- Supports a circuit board at one tooling hole and fixes its position on a printer's table.
- The board's underside lies 17.4 mm above the table. Boards are 0.8 mm thick or more, with 2 mm tooling holes anywhere.
- A steel pin 2 x 6 mm enters the hole and must end below the top of the thinnest board.
- The table has M4 holes about every 36 mm one way and every 30 mm the other. Screw head and washer together are 4.8 mm high, the washer 9 mm across.
- Parts under the board hang down 5 mm and must clear everything but the support itself.
- Sideways load at the pin: 25 N.
- Solder paste, wiped off with alcohol.
- Five per machine, 3,000 a year.

Tooling holes fall anywhere, while the screw holes do not. So the part is an L: a small post under the board and a long slotted foot. The slot lets the screw sit 12 to 52 mm from the post's back. That 40 mm is more than the 30 mm row pitch, and the foot can also swing about its screw.

The foot is 7 thick. With 4.8 for washer and head it reaches 11.8 mm, which leaves 5.6 under the board for the 5 mm parts.

The post is 6 x 10. At 25 N its root sees 25 × 10.75 / 60 = 4.5 MPa, so its size comes from the pin: 2 mm of metal on either side. The pin's hole is 2.03 across and 5.8 deep, for retaining compound, and the pin is set to stand 0.7 proud.

It is milled from 6061-T6, with the 17.4 mm height held as a matched set, and anodised against paste and alcohol.

The model, in CadQuery:

```python
"""Locator."""

import cadquery as cq

M4 = 4
CLEAR = {M4: 4.5}
REST_H, THINNEST_BOARD = 17.4, 0.8  # from the table to the board's underside, and the board's least thickness
LOCATOR_L, LOCATOR_W, LOCATOR_FOOT, LOCATOR_POST = 66, 10, 7, 6
LOCATOR_SLOT = (12, 52)
TIP_L = 6
TIP_PROUD = THINNEST_BOARD - 0.1
TIP_HOLE, TIP_HOLE_L = 2.03, TIP_L - TIP_PROUD + 0.5  # leaves 0.5 free under the pin, which is set to TIP_PROUD and not pushed to the bottom

post = cq.Workplane("XY").box(LOCATOR_POST, LOCATOR_W, REST_H, centered=(False, True, False))
slot = (
    cq.Workplane("XY")
    .center(sum(LOCATOR_SLOT) / 2, 0)
    .slot2D(LOCATOR_SLOT[1] - LOCATOR_SLOT[0] + CLEAR[M4], CLEAR[M4])
    .extrude(LOCATOR_FOOT)
)
locator = (
    cq.Workplane("XY")
    .box(LOCATOR_L, LOCATOR_W, LOCATOR_FOOT, centered=(False, True, False))
    .union(post)
    .cut(slot)
    .faces(">Z")
    .workplane(centerOption="CenterOfMass")
    .hole(TIP_HOLE, TIP_HOLE_L)
)

result = locator
```
